- Joins the nose cap and motor housing of an oil-filled underwater pod, and carries the front bearing.
- Datum: seam with the nose cap, z aft along the shaft.
- Nose cap: 43 mm spigot with two O-rings, end face at z 7; M2.5 threads at radius 17, at 88, 120, 240 and 272°; 2.5 mm dowel at radius 17, 256°, up to z 11. A diaphragm rim, 23.6 mm across, centred 7.2 mm out at 180°, needs even pressure at z 7, with oil inside it.
- Two connectors, 13.5 × 5.5 mm, pass through at radius 13.6, 50° and 310°.
- Housing: face at z 9.5, 47 mm bore to z 16.5, sealed by two O-rings of 1.5 mm cord, M46 × 1 to z 22.5, 44.8 mm bore to z 31.5, then 42.04 mm round the stator; 50 mm outside, where a clamp needs a stop.
- Bearing 19 × 6 mm from z 9.5, with a wave washer in 0.85 mm before it; shaft end at z 9.
- Sensor board, 39 mm, at z 15; M2 screws at radius 16.8, 104° and 215°.
- Stator, 42 mm, from z 26; keyway 3 × 0.7 mm at 180°; 0.48 N m.
- 1,000 a year.

Bearing and stator must share one axis, so one piece of 6061-T6 seats the bearing and, on its 47 mm pilot, centres the housing, whose 42.04 mm bore holds the stator. Pilot, thread and bearing seat are turned in one chucking. The stator's pilot, key and connector slots are milled in one set-up, and the ring is anodised.

The inner face at z 7 is the only seat on the nose cap. The outer seam stays 0.2 mm open, so nothing but that face sets the squeeze of the diaphragm's rim. A 5 mm hole on the axis and a 2.9 mm one at radius 12 bring oil inside the rim. A recess 0.6 mm deep keeps the shaft's end 0.95 mm off the floor.

The board sits on a land 0.3 mm above the floor, clear of its tracks. Behind it, a thin lip bored to 42.1 mm guides the stator's first 5 mm until the housing's closer bore centres it, and a 2.9 mm key takes 0.48 / 0.021 = 23 N.

Outside, the ring grows to 51 mm, a 0.5 mm stop for the clamp.

The model, in build123d:

```python
"""Bulkhead ring."""

import math
from build123d import *

ring_at = 19
barrel_at = 28.5
pod_d = 51
edge, lead = 0.2, 0.4  # broken edge, lead-in
pilot_play = 0.04
joint_pilot_d = 47
joint_thread_d = 46
joint_seal_zone, joint_len = 6.5, 13
groove_w = 2
groove_depth = 1.15
groove_starts = (0.8, 3.7)
relief_w = 1.5
nose_r = 25
dome_rim_r = math.sqrt(nose_r**2 - (nose_r - ring_at) ** 2)
dome_pilot_d, dome_len = 43, 26
dome_screw_r = 17
dome_screw_angles = (88, 120, 240, 272)
dowel_d = 2.5
dowel_angle = 256
dowel_play = 0.03
connector_w = 5.5
connector_len = 13.5
connector_play = 0.2
board_at = 34
board_screw_r = 16.8
board_screw_angles = (104, 215)
board_tap_depth, board_drill_depth = 5.2, 6.2
ring_len, ring_arc = barrel_at - ring_at, 42
board_land_d, board_land_h = 31.4, 0.3  # the board lies on a land outside its tracks
ring_floor_at, ring_recess_d, ring_hole_d, oil_way_r = board_at - board_land_h, 39.6, 5, 12  # both oil holes open inside the diaphragm's rim
shaft_room_d, shaft_room_depth = 8, 0.6  # a recess in the bearing's floor clears the shaft's end
dome_gap = 0.2  # the ring stands clear of the dome's shoulder: its inner face alone seats, and sets the squeeze of the diaphragm's rim
slot_r, hall_slot_angle, phase_slot_angle = 13.6, 50, 310
slot_len, slot_w = connector_len + connector_play, connector_w + connector_play
cbore_d, cbore_depth, screw_clearance_d = 5, 2.7, 2.9
stator_at = 45
stator_d = 42
skirt_d = 44.4
lip_play = 0.1
keyway_w, keyway_depth, key_play, key_len, key_gap, key_angle = 3, 0.7, 0.1, 5, 5, 180
key_r = stator_d / 2 - keyway_depth + key_play
bearing_d = 19
front_bearing_at = 28.5
wave_gap = 0.85
BASE = (Align.CENTER, Align.CENTER, Align.MIN)
TOP = (Align.CENTER, Align.CENTER, Align.MAX)


def section(points):
    """A half section through (radius, z) points; a third number is the radius of the anticlockwise arc that leads to that point."""
    with BuildSketch(Plane.XZ) as sketch:
        with BuildLine():
            for a, b in zip(points, points[1:] + points[:1]):
                if len(b) == 3:
                    RadiusArc(a[:2], b[:2], -b[2])
                else:
                    Line(a[:2], b[:2])
        make_face()
    return sketch.sketch


def band(z, width, d1, d2):
    """The section of a groove or plain ring between two diameters."""
    return section([(d1 / 2, z), (d2 / 2, z), (d2 / 2, z + width), (d1 / 2, z + width)])


def polar(r, angle, z=0):
    return Rot(0, 0, angle) * Pos(r, 0, z)


def drilled(d, depth):
    """The section of a drilled hole that goes down from z = 0, with its 118 degree point."""
    return section([(0, 0), (0, -depth - 0.3 * d), (d / 2, -depth), (d / 2, 0)])


def tapped_hole(d, pitch, tap_depth, drill_depth):
    with BuildPart() as hole:
        revolve(drilled(d - pitch, drill_depth), Axis.Z)
        Cylinder(d / 2, tap_depth, align=TOP)
    return hole.part


def spigot(z, pilot_d, pilot_len, thread_d, total):
    """The outline of a pilot and fine thread, aft from their shoulder at z."""
    pilot_r = (pilot_d - pilot_play) / 2
    return [(pilot_r, z), (pilot_r, z + pilot_len - edge), (pilot_r - edge, z + pilot_len), (thread_d / 2, z + pilot_len),
            (thread_d / 2, z + total - 0.7), (thread_d / 2 - 0.7, z + total)]


def oring_grooves(z, pilot_d):
    """Grooves are (z, width, bottom diameter)."""
    return [(z + start, groove_w, pilot_d - 2 * groove_depth) for start in groove_starts]


def joint_grooves(z):
    return oring_grooves(z, joint_pilot_d) + [(z + joint_seal_zone, relief_w, joint_thread_d - 1.4)]


ring_floor, ring_face, ring_seat = ring_floor_at - ring_at, dome_len - ring_at, front_bearing_at - wave_gap - ring_at
ring_land, ring_end, lip_r = board_at - ring_at, stator_at - ring_at, (stator_d + lip_play) / 2
lip_end, lip_cone = ring_end + key_len, lip_r + lead - ring_recess_d / 2
ring_outside = [(dome_rim_r - edge, dome_gap), (dome_rim_r + 0.1, dome_gap + edge), (pod_d / 2, ring_len - edge, ring_arc), (pod_d / 2 - edge, ring_len),
                *spigot(ring_len, joint_pilot_d, joint_seal_zone, joint_thread_d, joint_len), (skirt_d / 2, ring_len + joint_len + 0.1),
                (skirt_d / 2, lip_end - edge), (skirt_d / 2 - edge, lip_end)]
ring_front_bore = [(dome_pilot_d / 2 + lead, dome_gap), (dome_pilot_d / 2, dome_gap + 2 * lead), (dome_pilot_d / 2, ring_face), (ring_hole_d / 2, ring_face)]
shaft_room_floor = ring_seat - shaft_room_depth
shaft_room = [(ring_hole_d / 2, shaft_room_floor), (shaft_room_d / 2, shaft_room_floor)]
ring_rear_bore = [(shaft_room_d / 2, ring_seat), (bearing_d / 2, ring_seat), (bearing_d / 2, ring_floor - lead),
                  (bearing_d / 2 + lead, ring_floor), (board_land_d / 2, ring_floor), (board_land_d / 2 + board_land_h, ring_land),
                  (ring_recess_d / 2, ring_land), (ring_recess_d / 2, lip_end - lip_cone), (lip_r + lead, lip_end)]
ring_grooves = joint_grooves(ring_len)

with BuildPart() as ring:
    revolve(section(ring_outside + (ring_front_bore + shaft_room + ring_rear_bore)[::-1]), Axis.Z)
    for z, width, d in ring_grooves:
        revolve(band(z, width, d, pod_d), Axis.Z, mode=Mode.SUBTRACT)
    with BuildSketch(Plane.XY.offset(ring_end)):  # the stator's pilot in the lip, with the key left standing between two gaps
        Circle(lip_r)
        with Locations(polar(lip_r, key_angle)):
            Rectangle(key_gap, keyway_w - key_play + 2 * key_gap)
        with Locations(polar(key_r, key_angle)):
            Rectangle(key_gap, keyway_w - key_play, align=(Align.MIN, Align.CENTER), mode=Mode.SUBTRACT)
    extrude(amount=key_len, mode=Mode.SUBTRACT)
    with BuildSketch(Plane.XY.offset(ring_land)):  # seats for the two connectors and the dowel, and a way for oil to the diaphragm
        with Locations([polar(slot_r, a) for a in (hall_slot_angle, phase_slot_angle)]):
            SlotOverall(slot_len, slot_w, rotation=90)
        with Locations(polar(dome_screw_r, dowel_angle)):
            Circle((dowel_d + dowel_play) / 2)
        with Locations((-oil_way_r, 0)):
            Circle(screw_clearance_d / 2)
    extrude(amount=ring_face - ring_land, mode=Mode.SUBTRACT)
    with Locations([polar(dome_screw_r, a, ring_floor - cbore_depth) for a in dome_screw_angles]):
        Cylinder(cbore_d / 2, cbore_depth + board_land_h, align=BASE, mode=Mode.SUBTRACT)
        Hole(screw_clearance_d / 2, ring_floor - ring_face)
    with Locations([polar(board_screw_r, a, ring_land) for a in board_screw_angles]):
        add(tapped_hole(2, 0.4, board_tap_depth, board_drill_depth), mode=Mode.SUBTRACT)

result = ring.part
```
